Two upright earth blades serve the small drawers of a motor control column, and a third serves the large ones. We need the piece that joins all three.

Take x from the column's middle, y forward from the back wall, z from the floor. The small drawers' blades are 3 thick; their facing sides lie at x -117 and 175, and they reach from y 9 to 53. Each has a 9 mm hole at y 30, z 1250. The third blade ends in a flat foot on the wall: front face at y 3, x -80.5 to -55, hole 9 at x -68, z 1250.

Free height is from an outgoing contact block at z 1225.5 to a shelf's tab at 1278. Drawers come back to y 60.

It carries fault current only, up to 30 kA until the drawer's breaker clears it. Indoors, 500 a year.

Three faces have to be joined: two that look at each other and one that looks forward. A channel meets all of them flat. I cut it from 4 mm copper sheet and fold two flanges at an inner radius of 4.

It is 292 wide outside, so its flanges fit between the two blades, and its web lies on the third blade's foot. The flanges point forward and end 48 from the wall, 12 short of the drawers. Each joint has a hole of 9 for an M8 bolt.

The strip is 30 high, from z 1235 to 1265. That leaves 9.5 over the contact block and 13 under the shelf's tab.

It won't carry 30 kA for a full second: at a hole the current density is 30,000 / (21 x 4) = 357 A/mm². It relies on the drawer's breaker clearing the fault sooner.

CAD program (build123d, mm):

```python
"""Earth bridge. A copper channel from one half earth blade to the other, with its back on the earth blade's foot.
Here y runs backward from the front of the column's frame, and the back wall's face lies at y = 430; x and z are the brief's."""

import math
from build123d import *

FRONT_W = 580
HALF_W = 285
HALF_X = (FRONT_W - HALF_W) / 2
BACK_Y = 430
PE_X = -85
PE_T = 3
PE_LINK_W, PE_LINK_T, PE_BOLT_Y = 30, 4, 400
HALF_PE = (29, 165)
PE_BRIDGE_X, PE_BRIDGE_Z = PE_X + 17, 1250  # where the bridge between the half bays' blades is bolted to the earth blade
CUT = Mode.SUBTRACT


def at_x(x):
    """Sketch plane with the coordinates y, z; it faces +x."""
    return Plane.YZ.offset(x)


def at_y(y):
    """Sketch plane with the coordinates x, z; it faces -y."""
    return Plane.XZ.offset(-y)


def at_z(z):
    return Plane.XY.offset(z)


def spaced(number, pitch, middle=0):
    return [middle + (k - (number - 1) / 2) * pitch for k in range(number)]


def outline(points, radii=()):
    """A polygon; radii lists (corner, radius)."""
    with BuildSketch() as sketch:
        Polygon(*points, align=None)
        for corner, radius in radii:
            fillet(sketch.vertices().sort_by_distance((*corner, 0))[0], radius)
    return sketch.sketch


def strip(line, t, r=None):
    """Section of sheet t thick along a centre line, bent to the inner radius r (one thickness if left out)."""
    r, line = r or t, [Vector(p) for p in line]
    ways = [(b - a).normalized() for a, b in zip(line, line[1:])]
    left, right, radii = [], [], []
    for point, a, b in zip(line, ways[:1] + ways, ways + ways[-1:]):
        mitre = Vector(-a.Y - b.Y, a.X + b.X) * (t / 2 / (1 + a.dot(b)))
        left.append(tuple(point + mitre)[:2])
        right.append(tuple(point - mitre)[:2])
        if abs(turn := a.cross(b).Z) > 1e-6:
            radii += [(left[-1], r + t * (turn < 0)), (right[-1], r + t * (turn > 0))]
    return outline(right + left[::-1], radii)


def rounds(points, d):
    with BuildSketch() as sketch:
        with Locations(*points):
            Circle(d / 2)
    return sketch.sketch


def disc(d, at=(0, 0)):
    return rounds([at], d)


def prism(sketch, plane, start, end, mode=Mode.ADD, draft=0):
    """Extrudes a sketch from one coordinate to another along x, y or z; with draft it narrows on the way."""
    way = plane(end).origin - plane(start).origin
    faces = [plane(start) * face for face in sketch.faces()]
    faces = [face if face.normal_at().dot(way) > 0 else -face for face in faces]
    extrude(faces, amount=way.length, taper=draft, mode=mode)


def channel(a, b, face, edge, t):
    """Centre line of a channel from a to b outside; its web's outer face and its flanges' edge lie on the second axis."""
    web = face + math.copysign(t / 2, edge - face)
    return [(a + t / 2, edge), (a + t / 2, web), (b - t / 2, web), (b - t / 2, edge)]


left, right = spaced(2, 2 * HALF_X - PE_T, HALF_PE[0])
back = BACK_Y - PE_T
with BuildPart() as bridge:
    prism(strip(channel(left, right, back, PE_BOLT_Y - 18, PE_LINK_T), PE_LINK_T), at_z, *spaced(2, PE_LINK_W, PE_BRIDGE_Z))
    prism(disc(9, (PE_BOLT_Y, PE_BRIDGE_Z)), at_x, left, right, CUT)
    prism(disc(9, (PE_BRIDGE_X, PE_BRIDGE_Z)), at_y, back - PE_LINK_T, back, CUT)

result = bridge.part
```
